Behind the wall of a domed plastic lid, something must take the four screws of its hinge leaf. Design that piece; we build 60 lids a year.

Datum: the lid's axis at its lower edge. The wall's outside is a turned curve through radius and height (183, 0), (174, 17) and (158, 31) mm, and the wall is 2.2 mm thick. The screws stand square to the wall about a point 14 mm up: 9 mm apart along the wall and 15 mm across. They are tapping screws 2.9 x 16, with their heads seated 3 mm outside the wall.

A frame plate lies below, between heights −1.3 and 2.7 mm. It leaves a notch 30 mm wide, open from radius 166 mm outward.

The latch can load the hinge with up to 100 N. The hinge pin lies at radius 195 mm and height −2.3 mm; the leaf covers 18 mm along the wall, centred on the screws. The place is dry but sees outdoor temperatures.

The face against the wall is curved both ways, so I sinter the block in PA12: the curve costs no tool, and the nylon takes tapping screws directly. The face follows the lid's inside with 0.1 mm left for glue, which holds the block in place while the leaf is fitted.

The screw tips end 13 mm behind the wall's outer face. The block reaches 13.5 mm, so it covers them and gives each more than 10 mm of thread. The hinge pin sits 24 mm down the wall from the screws' middle, so the leaf pries on them. At worst the 100 N pulls straight out from the wall and the leaf heels on its upper edge, 33 mm from the pin and 13.5 mm from the lower two screws. Those two alone would then carry 100 × 33 / (2 × 13.5) = 122 N each. Over 8 mm of full thread that is 122 / (π × 2.9 × 8) = 1.7 MPa of shear, which PA12 bears easily.

The block is 17 mm along the wall and 24 mm across, which leaves 4 mm or more from each screw's axis to the edge. The width passes the 30 mm notch with 3 mm on each side. The pilot holes are 2.3 mm and run right through, so loose powder falls out.

The model, in build123d:

```python
"""Cover leaf backing."""

import functools
import itertools
from build123d import *

PILOT = 2.3  # for tapping screws 2.9
BED = 0.1  # glue line under a fitting that is pressed on its seat
COVER_SIDE = [(183, 0), (174, 17), (158, 31), (131, 42), (91, 50), (48, 55), (0, 57)]
COVER_SIDE_WAYS = [(-0.1, 1), (-1, 0)]
COVER_WALL = 2.2  # what a sheet of 3 thins to
FITTING_W = 22
LEAF_SCREWS = [(x, y) for x in (-4.5, 4.5) for y in (-7.5, 7.5)]
COVER_LEAF_Z = 14
STAY_HOLE = 3
STAY_DEPTH = 14.5
BACKING_DEPTH = {"leaf": 13.5, "latch": 15.5, "keeper": 18.5}  # from a fitting's seat
BELOW = (Align.CENTER, Align.CENTER, Align.MAX)
ALONG_X = Rot(0, 90, 0)


def spline(points, ways):
    run = [0, *itertools.accumulate((Vector(b) - Vector(a)).length for a, b in zip(points, points[1:]))]
    return Edge.make_spline(points, [Vector(w).normalized() for w in ways], parameters=run, scale=False)


def side_line(points, ways, inset=0):
    """A smooth side through points, or the line that lies inset inside it."""
    curve = spline(points, ways)
    return spline([curve @ (k / 16) + (curve % (k / 16)).rotate(Axis.Z, 90) * inset for k in range(17)], ways) if inset else curve


def on_side(points, ways, height):
    """The place on a turned wall at that height: x runs up the wall, z stands out of it."""
    curve = side_line(points, ways)
    t = min((k / 1000 for k in range(1001)), key=lambda t: abs((curve @ t).Y - height))
    at, up = curve @ t, curve % t
    return Plane((at.X, 0, at.Y), x_dir=(up.X, 0, up.Y), z_dir=(up.Y, 0, -up.X)).location


COVER_LEAF = on_side(COVER_SIDE, COVER_SIDE_WAYS, COVER_LEAF_Z)


@functools.cache
def dome(inset, below=10):
    """The cover's outside, or what lies inset inside it, run on below its edge."""
    side = side_line(COVER_SIDE, COVER_SIDE_WAYS, inset)
    foot = side @ 0 - (side % 0) * below
    with BuildPart() as body:
        with BuildSketch(Plane.XZ.rotated((0, 0, 90))):
            with BuildLine():
                add(side)
                Polyline(side @ 1, (0, foot.Y), foot, side @ 0)
            make_face()
        revolve(axis=Axis.Z)
    return body.part


room = dome(COVER_WALL + BED)
place = COVER_LEAF
screws = LEAF_SCREWS
depth = BACKING_DEPTH["leaf"]
eye = False

xs = [x for x, _ in screws]
with BuildPart() as block:
    with Locations(place * Pos((min(xs) + max(xs)) / 2, 0, 0)):
        Box(max(xs) - min(xs) + 8, FITTING_W + 2, depth, align=BELOW)
    with Locations(*[place * Pos(x, y, 0) for x, y in screws]):
        Cylinder(PILOT / 2, depth, align=BELOW, mode=Mode.SUBTRACT)
    if eye:
        with Locations(place * Pos(xs[0], 0, -STAY_DEPTH) * ALONG_X):
            Cylinder(STAY_HOLE / 2, FITTING_W, mode=Mode.SUBTRACT)
    add(room, mode=Mode.INTERSECT)

result = block.part
```
